A cross shaft in a dancing toy ends in a crank on each side, which moves a leg and an arm. One part must serve both sides, set half a turn apart: 400,000 a year.

- Datum: x outward along the shaft from the toy's middle plane, in mm.
- Shaft: steel hexagon, 2.5 across flats, ending at x = 17. A sleeve on it ends at x = 7.4, and the crank is pushed up against that.
- The crank also carries the shaft in the housing: a greased hole from x = 7.9, where it is 5.62 wide, to 14.1, where it is 5.75 and the housing ends.
- Throw 5.
- Leg plate at x 18 to 20.6, with a slot 4.8 wide.
- Arm rod at x 20.9 to 23.1, with a 4.8 hole, slipped on from outside. It can drift outward by 1.2 and must stay on.
- 77 rpm; up to 85 mN m. The rod pulls with up to 50 N when the crank is 20° from dead centre.

Journal, web and pin can be one moulding. Acetal slides well in greased plastic holes and holds a press fit on steel.

The hexagon hole is 2.45 mm across flats, 0.05 mm tight, with a lead-in at its inner end. It runs through journal and web and grips the shaft over 9 mm, and a hexagon allows the half-turn setting without a handed part. The journal is 5.6 mm thick, tapering slightly inward, and leaves about 1.3 mm of wall at the hexagon's corners.

The web starts at x = 14.4, 0.3 mm clear of the housing, and is 3.3 mm thick.

The pin is 4.6 mm thick and ends at x = 25. With the rod drifted out to 24.3, 0.7 mm of pin still stands past it. A core hole down its middle leaves walls of 1.4 mm, so the pin doesn't sink or warp out of round. At 50 N, acting 5.5 mm from the web once the rod has drifted out, the pin's root sees 275 / 9.4 = 29 MPa.

The part in build123d (millimetres):

```python
"""Crank. z runs out along the shaft from the robot's middle; the cored pin lies on x."""

import math
from build123d import *

ON = "curve"  # an outline's point that lies on a curve; the others are corners
DRAFT = 1
LEAST_DRAFT = 0.6
FIT = 0.1
PILOT_D = 1.8
LEAD_IN = 0.3
SHAFT_AF = 2.5
THROW, CRANK_JOURNAL_D, CRANK_WEB_W, CRANK_PIN_D, CRANK_X = 5, 5.6, 7.6, 4.6, (7.4, 14.4, 17.7, 25)  # journal, web, pin and its end


def tan(degrees):
    return math.tan(math.radians(degrees))


def polar(length, degrees, start=(0, 0)):
    return start[0] + length * math.cos(math.radians(degrees)), start[1] + length * math.sin(math.radians(degrees))


def bearing(a, b):
    return math.degrees(math.atan2(b[1] - a[1], b[0] - a[0]))


def point(axis, u, v, h):
    """h lies along the axis; u and v are the other two coordinates in their usual order."""
    return Vector({"X": (h, u, v), "Y": (u, h, v), "Z": (u, v, h)}[axis])


def grown(outline, by):
    """The outline moved outward all round."""
    ring = list(zip(outline[-1:] + outline[:-1], outline, outline[1:] + outline[:1]))
    way, out = math.copysign(90, sum(a[0] * b[1] - a[1] * b[0] for a, b, _ in ring)), []
    for a, b, c in ring:
        first = bearing(a, b)
        half = ((bearing(b, c) - first + 180) % 360 - 180) / 2
        out.append((*polar(by if ON in b else by / math.cos(math.radians(half)), first + half - way, b), *b[2:]))
    return out


def rim(outline, spots):
    """Lines, arcs and splines through the spots, from corner to corner of the outline."""
    corners = [k for k, p in enumerate(outline) if ON not in p]
    if not corners:
        return [Edge.make_spline(spots, periodic=True)]
    runs = [(spots + spots)[a : b + 1] for a, b in zip(corners, corners[1:] + [corners[0] + len(spots)])]
    return [Edge.make_line(*r) if len(r) == 2 else Edge.make_three_point_arc(*r) if len(r) == 3 else Edge.make_spline(r) for r in runs]


def ruled(*rims):
    """The solid between rims; the first and last are flat."""
    faces = [Face(Wire(rims[0])), Face(Wire(rims[-1]))]
    for near, far in zip(rims, rims[1:]):
        for a, b in zip(near, far):
            faces.append(Face(Wire.make_polygon([a @ 0, a @ 1, b @ 1, b @ 0])) if a.geom_type == GeomType.LINE else Face.make_surface_from_curves(a, b))
    return Solid(Shell(faces))


def prism(axis, outline, h0, h1, grow=0, draft=DRAFT):
    """The outline at h0, drawn in by the draft toward h1; a negative draft widens it."""
    ends = ((h0, grow), (h1, grow - abs(h1 - h0) * tan(draft)))
    return ruled(*(rim(outline, [point(axis, *p[:2], h) for p in grown(outline, by)]) for h, by in ends))


def post(axis, u, v, h0, h1, d, draft=0):
    """A pin of diameter d at h0, drawn in by the draft toward h1."""
    base, long = Plane(point(axis, u, v, h0), z_dir=point(axis, 0, 0, h1 - h0)), abs(h1 - h0)
    return Solid.make_cone(d / 2, d / 2 - long * tan(draft), long, base) if draft else Solid.make_cylinder(d / 2, long, base)


def shaft_seat(z0, z1):
    """A hexagon hole that grips the crank shaft, with a lead-in at z0."""
    corners = [polar((SHAFT_AF - FIT / 2) / 2 / math.cos(math.pi / 6), a) for a in range(0, 360, 60)]
    return prism("Z", corners, z0, z1, draft=0).fuse(post("Z", 0, 0, z0, z0 + 2 * LEAD_IN, SHAFT_AF + 2 * LEAD_IN, 45))


journal, web, pin, end = CRANK_X
with BuildPart() as crank:
    with BuildSketch(Plane.XY.offset(web)):
        with Locations((THROW / 2, 0)):
            SlotCenterToCenter(THROW, CRANK_WEB_W)
    extrude(amount=pin - web)
    add([post("Z", 0, 0, web, journal, CRANK_JOURNAL_D, LEAST_DRAFT), post("Z", THROW, 0, pin, end, CRANK_PIN_D)])
    chamfer([max(crank.edges().group_by(Axis.Z)[k], key=lambda e: e.length) for k in (0, -1)], LEAD_IN)
    add([shaft_seat(journal, pin), post("Z", THROW, 0, end, pin, PILOT_D, DRAFT)], mode=Mode.SUBTRACT)

result = crank.part
```
